This is the inner half of a printer's drive box, which weighs about 15 kg with its contents. The datum is the middle of the lower rear edge: x right, y rearward, z up, in mm. 300 a year.

- A 1.5 mm shell is welded on. Its sides are 399 apart outside, and its front is at y −250. The bends between them have an inside radius of 1.5.
- Rear (x, z): mast and post slots at x 160 and −100; 24 mm socket at (−160, 165); a belt 15 wide and 77 high passes at (23, 62.5).
- Rear supplies: M4, 150 × 50 about (50, 182); M3, 105 × 77 about (−75, 62).
- Floor (x, y): motor bracket, M5, 22 × 50 about (−12, −111), pulled with 300 N; circuit board, M3, 60 × 100 about (−82, −96); M4 pairs at (−35 ± 42, −178), (90 ± 37, −56) and (−133, −85 ± 40); two earth points.
- Lid at z 282.5, removable from above.

Floor and rear wall carry the motor bracket, two supplies and the fixing to mast and post, so I make them one piece: 2 mm DC01 sheet, laser cut and folded twice. The second fold is a 22 mm lip under the lid, which stiffens the top edge and takes three lid screws. The piece is 396 mm wide, to drop between the shell's 1.5 mm sides for welding. The floor's two front corners are cut off by 2 mm at 45°: square ones would meet the shell's inside bend radius, which would stop the floor 1.5 mm short of the front panel.

All positions come from the laser, with no marking out. Holes in floor and lip are sized for press-in nuts, standoffs and earth studs, so the units can be screwed down from above, with no hand under the box.

Four 7 mm holes in the rear wall bolt it to mast and post at two heights on each. The belt window is 24 × 90 mm, which leaves 4.5 mm at each side of the belt and about 6.5 mm above and below. Inside bend radii are one thickness, 2 mm. The welded box is powder coated as a whole, but for the press-in threads, the two earth studs and a spot 12 mm across round each stud. These are masked, since paint under an earth terminal could leave the box without its earth.

CAD program (build123d, mm):

```python
"""Box chassis. Floor, back wall and the lip under the lid."""

from build123d import *

X, Y, Z = Vector(1, 0, 0), Vector(0, 1, 0), Vector(0, 0, 1)
SIDES = (-1, 1)


def grid(u, v, across, along):
    """The four corners of a hole pattern about (u, v)."""
    return [(u + a * across / 2, v + b * along / 2) for a in SIDES for b in SIDES]


CLEAR = {3: 3.4, 4: 4.5, 5: 5.5, 6: 6.6, 8: 9}
CLINCH = {3: (4.2, 6.3, 1.5), 4: (5.4, 7.9, 2), 5: (6.4, 8.7, 2), 6: (8.7, 11, 4)}  # hole, body, height
EDGE_BREAK = 0.3  # brushed onto the outline and vents of sheet and plate that is too large to tumble
CELL = 30
WHEEL_D = 125
AXLE_Z = WHEEL_D / 2
PILLOW_H = 70
FRAME_W = 400
FRAME_Z = AXLE_Z + PILLOW_H
FRAME_TOP = FRAME_Z + CELL
FRAME_X = FRAME_W / 2
STAGE_CENTRES = 172.05
PULLEY_HUB, PULLEY_FLANGE, PULLEY_FACE = 8, 1.5, 17
PULLEY_W = PULLEY_FACE + 2 * PULLEY_FLANGE
PULLEY_MID = PULLEY_HUB + PULLEY_W / 2
MAST_X = 160
POST_X = -100
LIFT_BELT_X = 115
LIFT_Y = 61
LIFT_SHAFT_Z = 225
SHAFT_SHOULDER = 28
LIFT_SHAFT_X = LIFT_BELT_X - PULLEY_MID - SHAFT_SHOULDER
STAGE_HUB_X = LIFT_SHAFT_X - SHAFT_SHOULDER
SERVO_HUB = 6
SERVO_X, SERVO_Y = STAGE_HUB_X + SERVO_HUB, LIFT_Y - STAGE_CENTRES
SERVO_FEET = grid(-59, 0, 22, 50)
BOX_D, BOX_H, BOX_T, CHASSIS_T, BOX_LIP = 250, 282.5, 1.5, 2, 22
BOX_X = FRAME_X - 0.5  # half the shell's outside width
FLOOR_CORNER = 2  # cut off the floor's front corners, to clear the shell's inside bend radius of 1.5
LID_SCREWS = [(x, y) for y in (11 - BOX_D, -13) for x in (-187, -50, 187)]
MOTOR_SUPPLY = dict(at=(50, 182), size=(225, 124, 41), holes=grid(0, 0, 150, 50), screw=4)
HEAD_SUPPLY = dict(at=(-75, 62), size=(129, 97, 30), holes=grid(0, 0, 105, 77), screw=3)
BASE_SOCKET_D = 24
SOCKET_PLAY = 0.3
VENT_SLOT = (40, 4)
BASE_SOCKET_AT, BELT_WINDOW = (-160, 165), (24, 90)
BOX_BACK_SCREWS = [(POST_X, 262), (MAST_X, 262), (POST_X, 130), (MAST_X, 90)]
FILTER = dict(at=(-35, -178), size=(70, 36, 30), ears=42, along=X)
CONTACTOR = dict(at=(90, -56), size=(60, 36, 60), ears=37, along=X)
TERMINALS = dict(at=(-133, -85), size=(66, 22, 18), ears=40, along=Y)
EARTH_AT = (-150, -210)
BONDING_AT = (-125, -180)
STOP_BOARD_AT = (-82, -96)
STOP_BOARD = (70, 110)
BOARD_EDGE = 5
CUT = Mode.SUBTRACT
UPRIGHT = (Align.CENTER, Align.CENTER, Align.MIN)


def at(point, z=Z, x=None):
    """A place whose z, and x if given, point the ways named."""
    return Location(Plane(point, x_dir=x or (Y if abs(z.X) > 0.5 else X), z_dir=z))


def on_y(y, spots):
    return [(x, y, z) for x, z in spots]


def on_z(z, spots):
    return [(x, y, z) for x, y in spots]


def about(centre, spots):
    return [(centre[0] + u, centre[1] + v) for u, v in spots]


def board_holes(size, centre=(0, 0)):
    return grid(*centre, size[0] - 2 * BOARD_EDGE, size[1] - 2 * BOARD_EDGE)


def unit_holes(unit):
    return about(unit["at"], unit["holes"])


def ear_holes(unit):
    return about(unit["at"], [(s * unit["ears"] * unit["along"].X, s * unit["ears"] * unit["along"].Y) for s in SIDES])


def boss(points, way, d, length, mode=Mode.ADD):
    with Locations(*[at(point, way) for point in points]):
        Cylinder(d / 2, length, align=UPRIGHT, mode=mode)


def drill(points, way, d, depth):
    boss(points, way, d, depth, CUT)


def windows(plane, centres, width, height, r):
    """Rounded rectangles; slots, where r is half the narrow side."""
    with BuildSketch(plane) as sketch:
        with Locations(*centres):
            if 2 * r < min(width, height):
                RectangleRounded(width, height, r)
            else:
                SlotOverall(max(width, height), 2 * r, rotation=90 * (height > width))
    return sketch.sketch


def folded(plane, corners, t):
    """The section of sheet bent square at each corner, inside radius t; the metal lies left of the line."""
    line = [Vector(corner) for corner in corners]
    left = [Z.cross((b - a).normalized()) * t for a, b in zip(line, line[1:])]
    other = [line[0] + left[0], *(p + a + b for p, a, b in zip(line[1:], left, left[1:])), line[-1] + left[-1]]
    with BuildSketch(plane) as sketch:
        Polygon(*line, *other[::-1], align=None)
        for p, q, a, b in zip(line[1:], other[1:], left, left[1:]):
            outer, inner = (p, q) if a.cross(b).Z > 0 else (q, p)
            fillet(sketch.vertices().sort_by_distance(outer)[0], 2 * t)
            fillet(sketch.vertices().sort_by_distance(inner)[0], t)
    return sketch.sketch


def break_edges(sheet, size):
    """Breaks the outline, vents and large openings of a flat or folded piece on both skins; size 0 leaves it as cut."""
    if size:
        faces = sheet.faces().sort_by(SortBy.AREA)
        skins, rim, borders = list(faces[-2:]), [], {face: set(face.edges()) for face in faces}
        for skin in skins:
            rim += [edge for opening in skin.inner_wires() if opening.length > 2 * VENT_SLOT[0] for edge in opening.edges()]
            for edge in skin.outer_wire().edges():
                beyond = next(face for face in faces if face != skin and edge in borders[face])
                if skin.normal_at(edge @ 0.5).dot(beyond.normal_at(edge @ 0.5)) < 0.5:
                    rim.append(edge)
                elif beyond not in skins:
                    skins.append(beyond)
        chamfer(rim, size)


def wall(y):
    """The upright plane at y, with x to the right and z up; it faces -y."""
    return Plane.XZ.offset(-y)


SERVO_NUTS = about((SERVO_X, SERVO_Y), SERVO_FEET)
FLOOR_NUTS = [spot for unit in (FILTER, CONTACTOR, TERMINALS) for spot in ear_holes(unit)]
edge = EDGE_BREAK

t = CHASSIS_T
with BuildPart() as chassis:
    extrude(folded(Plane.YZ, [(BOX_T - BOX_D, 0), (0, 0), (0, BOX_H), (-BOX_LIP, BOX_H)], t), BOX_X - BOX_T, both=True)
    chamfer(chassis.edges().filter_by(Axis.Z).group_by(Axis.Y)[0], FLOOR_CORNER)
    drill(on_z(0, SERVO_NUTS), Z, CLINCH[5][0], t)
    drill(on_z(0, FLOOR_NUTS), Z, CLINCH[4][0], t)
    drill(on_z(0, board_holes(STOP_BOARD, STOP_BOARD_AT)), Z, CLINCH[3][0], t)
    drill(on_z(0, [EARTH_AT, BONDING_AT]), Z, 4, t)
    drill(on_y(0, BOX_BACK_SCREWS), -Y, 7, t)
    for supply in (MOTOR_SUPPLY, HEAD_SUPPLY):
        drill(on_y(0, unit_holes(supply)), -Y, CLEAR[supply["screw"]], t)
    drill(on_y(0, [BASE_SOCKET_AT]), -Y, BASE_SOCKET_D + SOCKET_PLAY, t)
    extrude(windows(wall(0), [(STAGE_HUB_X - PULLEY_MID, LIFT_SHAFT_Z - FRAME_TOP)], *BELT_WINDOW, 5), t, mode=CUT)
    drill(on_z(BOX_H, LID_SCREWS[3:]), -Z, CLINCH[4][0], t)
    break_edges(chassis, edge)

result = chassis.part
```
